A 250 g aerobatic drone needs a 3.5-inch propeller that turns clockwise seen from above.

- It sits on a flat seat, 8.2 mm across, centred by a 1.5 mm pin that stands 3.8 mm high.
- Two M2 x 7 screws, 5 mm apart, hold it. The motor's threads take 2 mm of each.
- The nearest fixed part at the blades' height is 46.6 mm from the axis. The motor below is 18.2 mm across, and its rim lies 2.9 mm below the seat.
- Target thrust is 4.1 N at 31,500 rpm, for no more than 32 mN m.
- Students will hit grass and branches with it, so it should bend before it shatters, and it must be cheap to replace.
- 6,000 a year.

Polycarbonate is tough enough to take knocks, and 6,000 a year pays for a mould that opens along the axis.

I use three blades that sweep 89 mm and leave 2.1 mm to the nearest part at their height. They dip 1.35 mm below the seat, which keeps them 1.55 mm above the motor's rim. Pitch is about 70 mm at mid-blade: 2π x 28 x 3.2 / 8.1. Each blade is widest 13 mm from the axis and narrows to a swept-back tip. Thickness falls from 2.3 mm at the hub to 1.1 mm, which I keep to the tip to make the blade easier to fill. Only the last 1.2 mm thins to a 0.3 mm trailing edge. This costs some drag, so thrust and torque must be tested.

The hub is 5 mm high, which leaves 2 mm of each screw for the motor. Its bore is 1.55 mm and its screw holes 2.2 mm. Two pockets from below thin the thick plastic between the screws. The hub's side has 1 degree of draft. It narrows upwards, except under the blades, where a skirt widens upwards from the 10.5 mm at the seat. The mould's lower half forms the side there, up to about 3.5 mm high, and would catch by 0.06 mm (3.5 x tan 1°) if it narrowed. The skirt's ends slope, so that the mould's halves can close on each other there without rubbing. They leave a step of at most 0.13 mm on the hub's side.

In a sharp corner between blade and hub, a knock can start a crack in polycarbonate. A 0.5 mm radius therefore runs round each blade's root, above, below and round both edges. It runs out on top towards the front, where less than 0.5 mm of the hub's rounded rim stands above the blade. A low corner stays there, so look at it first after a knock, and replace the propeller if it has whitened or cracked.

The part in CadQuery (millimetres):

```python
"""Clockwise propeller."""

import math
import cadquery as cq

PROP_PITCH_CIRCLE = 5
BLADES, HUB_D, HUB_H, DRAFT, PILOT_HOLE, PROP_HOLE = 3, 10.5, 5, 1, 1.55, 2.2
CORE_D, CORE_DEPTH = 2.4, 3.3
SKIRT = [(-4.1, 0), (-3.3, 0.9), (3.05, 4), (4.6, 0)]  # y toward the leading edge, and z; its upper corners are hidden in the blade
ROOT_R = 0.5
# Round a blade's root, from its back by the trailing edge to its nose: y and z of a point inside the blade, and the angle at which to leave it. Both ends are sunk, to run out.
ROOT_WAYS = [(1.4, 3.9, 130, 0.2), (0.6, 3.2, 130), (-0.5, 2.5, 130), (-1.45, 1.85, 130), (-2.05, 1.4, 130), (-3.3, 0.8, 142), (-3.3, 0.8, 180), (-3.3, 0.8, 225),
             (-3, 0.9, 288), (-2, 1.4, 288), (-1, 1.8, 288), (0, 2.2, 288), (1, 2.6, 288), (1.9, 3.2, 288),
             (2.5, 3.8, 310), (2.5, 3.8, 345), (2.5, 3.8, 15), (2.5, 3.8, 45, 0.2)]
CAMBER, HUB_ROUND = 0.04, 0.5  # the camber as a share of the chord
BLADE_EDGE, BLADE_TAIL, TAIL_TAPER = 0.3, 1, 1.2
AEROFOIL = [(0, 0, 0), (0, 0, 0.9), (0.2, 1.3, 1.4), (0.55, 1.55, 1)]  # poles from the round nose on: shares of chord, camber and thickness
BLADE_ROOT = [(2.5, 2.6, 3.6, -3.1, 1, 2.4), (6, 4, 4.7, -3.9, 0.5, 2.1), (9.5, 5.5, 6.3, -4.4, -0.1, 1.7), (13, 5.9, 6.9, -4.7, -1.2, 1.5)]
BLADE_OUTER = [BLADE_ROOT[-1], (17, 5.9, 6.8, -4.1, 0.4, 1.3), (22, 5.4, 6.4, -3.6, 1.7, 1.1), (28, 4.3, 5.9, -3.8, 2.7, 1.1), (34, 2.8, 5.2, -4.7, 3, 1.1),
               (39, 0.9, 4.5, -5.8, 2.9, 1), (42, -0.9, 3.9, -6.4, 2.7, 1), (44, -3, 3.3, -6.6, 2.5, 1)]


def blade_line(row, lift, hand):
    """Across a blade from leading to trailing edge, the aerofoil's poles and then the taper's end: its back (lift 1), its camber line (0) or its face (-1)."""
    r, lead_y, lead_z, trail_y, trail_z, thick = row
    chord = math.hypot(lead_y - trail_y, lead_z - trail_z)
    steep, taper = chord / (lead_y - trail_y), TAIL_TAPER / chord
    poles = [(t, arch, max(BLADE_EDGE, steep * thick * full)) for t, arch, full in AEROFOIL] + [(1 - taper, 4 * taper, steep * BLADE_TAIL), (1, 0, BLADE_EDGE)]
    return [cq.Vector(r, hand * (lead_y + (trail_y - lead_y) * t), lead_z + (trail_z - lead_z) * t + CAMBER * chord * arch + lift * height / 2) for t, arch, height in poles]


def blade_section(row, hand):
    (*back, top), (*face, bottom) = blade_line(row, 1, hand), blade_line(row, -1, hand)
    tail = [back[-1], top, bottom, face[-1]]
    return cq.Wire.assembleEdges([
        cq.Edge.makeBezier(back),
        *(cq.Edge.makeLine(a, b) for a, b in zip(tail, tail[1:])),
        cq.Edge.makeBezier(face[::-1]),
        cq.Edge.makeLine(face[0], back[0]),
    ])


hand = -1

lofts = [cq.Solid.makeLoft([blade_section(row, hand) for row in rows]) for rows in (BLADE_ROOT, BLADE_OUTER)]
slope = math.tan(math.radians(DRAFT))


def root_section(y, z, angle, sink=0.03):
    """Across the radius between a blade and the hub, sunk a little into both so that they join."""
    c, s = math.cos(math.radians(angle)), math.sin(math.radians(angle))
    r = HUB_D / 2 + (slope if s < -0.9 else -slope) * (z + 1.5 * s) - sink  # under the blade, the skirt is the hub's side

    def point(radius, way):
        return cq.Vector(math.sqrt(radius ** 2 - (y + way * c) ** 2), hand * (y + way * c), z + way * s)

    def skin(radius):
        """The way out to the blade's skin, found by halving."""
        near, far = 0, 1.6
        for _ in range(12):
            middle = (near + far) / 2
            if lofts[0].isInside(point(radius, middle)):
                near = middle
            else:
                far = middle
        return near - sink

    corner, side, blade = point(r, skin(r)), point(r, skin(r) + ROOT_R), point(r + ROOT_R, skin(r + ROOT_R))
    deep = corner + (corner - blade) * 0.3 + (corner - side) * 0.15
    arc = cq.Edge.makeBezier([side, side + (corner - side) * 0.55, blade + (corner - blade) * 0.55, blade])
    return cq.Wire.assembleEdges([arc, cq.Edge.makeLine(blade, deep), cq.Edge.makeLine(deep, side)])


root = cq.Solid.makeLoft([root_section(*way) for way in ROOT_WAYS], True)

# the hub's side under a blade widens upwards, to leave the mould's lower half
skirt_cone = cq.Workplane(obj=cq.Solid.makeCone(HUB_D / 2, HUB_D / 2 + HUB_H * slope, HUB_H)).rotate((0, 0, 0), (0, 0, 1), 180)
skirt = (
    cq.Workplane("YZ")
    .polyline([(hand * y, z) for y, z in SKIRT])
    .close()
    .extrude(HUB_D)
    .intersect(skirt_cone)
)

propeller = (
    cq.Workplane(obj=cq.Solid.makeCone(HUB_D / 2, HUB_D / 2 - HUB_H * slope, HUB_H))
    .rotate((0, 0, 0), (0, 0, 1), 60)
    .faces(">Z")
    .edges()
    .fillet(HUB_ROUND)
)
for part in (skirt.solids().val(), *lofts, root):
    propeller = propeller.union(
        cq.Workplane("XY").polarArray(0, 0, 360, BLADES).eachpoint(lambda loc: part.moved(loc))
    )

pilot_hole = cq.Workplane("XY").circle(PILOT_HOLE / 2).extrude(HUB_H)
prop_holes = cq.Workplane("XY").polarArray(PROP_PITCH_CIRCLE / 2, 90, 360, 2).circle(PROP_HOLE / 2).extrude(HUB_H)
core = cq.Solid.makeCone(CORE_D / 2, CORE_D / 2 - CORE_DEPTH * slope, CORE_DEPTH)
cores = cq.Workplane("XY").polarArray(PROP_PITCH_CIRCLE / 2 + 0.4, 0, 360, 2).eachpoint(lambda loc: core.moved(loc))

result = propeller.cut(pilot_hole).cut(prop_holes).cut(cores)
```
